A dock charges a robotic mower at about 1.8 A through a sprung contact that slides along a bare metal surface on each side of the mower's head, in rain and every day. The contact face must lie 134 mm from the mower's middle and be straight for at least 70 mm. Behind it the head has a fin, 94.8 mm long with 2.5 mm corners, whose edge lies at 130 mm; just beyond the fin's ends are two holes of 4.8 mm, 99 mm apart, which lead to ribs with their inner faces at 96 mm (front) and 114 mm (rear). An M4 ring terminal must be clamped at the rear rib, clear of the plastic, and the same part should fit left and right: 60,000 a year.

Between fin and contact face there are 4 mm, so a 4 mm rod fills the space and the fin backs it against the contact's push. Stainless 304 does not rust where the contact wears its chrome finish. It conducts poorly for a metal, but over 130 mm of rod it loses only about 13 mV at 1.8 A.

The rod is bent into a flat bow with legs 99 mm apart. The bend radius of 4 mm on the centreline leaves 2 mm inside, which clears the fin's corners. Bending needs no joint between contact face and legs, and the legs themselves carry M4 threads.

The front leg passes its rib by 8 mm, enough for one lock nut. The rear leg passes by 12 mm, for a back nut, the terminal and a lock nut, so the electrical joint is metal on metal. The bow is flat, so turned over it fits the other side.

CAD program (build123d, mm):

```python
"""Charging rail."""

from functools import cache
from build123d import *

SIDES = (1, -1)
RAIL_D = 4
RAIL_X = 132
RAIL_BEND = 4
RAIL_LEGS = [(-353, 96), (-254, 114)]  # y of each leg, x of the rib that it is bolted to
RAIL_STUBS = (8, 12)  # how far each leg passes its rib
RAIL_PATH = [(x, y - RAIL_LEGS[1][0], 0) for (y, seat), stub, way in zip(RAIL_LEGS, RAIL_STUBS, SIDES) for x in (seat - stub - RAIL_X, 0)[::way]]


@cache
def make_rail():
    """The left one; turned over, it is the right one. Its origin is where the middle lines of contact bar and rear leg meet, 132 mm from the mower's middle; +x points outward."""
    with BuildPart() as part:
        with BuildLine():
            FilletPolyline(*RAIL_PATH, radius=RAIL_BEND)
        with BuildSketch(Plane(RAIL_PATH[0], z_dir=(1, 0, 0))):
            Circle(RAIL_D / 2)
        sweep()
    return part.part


result = make_rail()
```
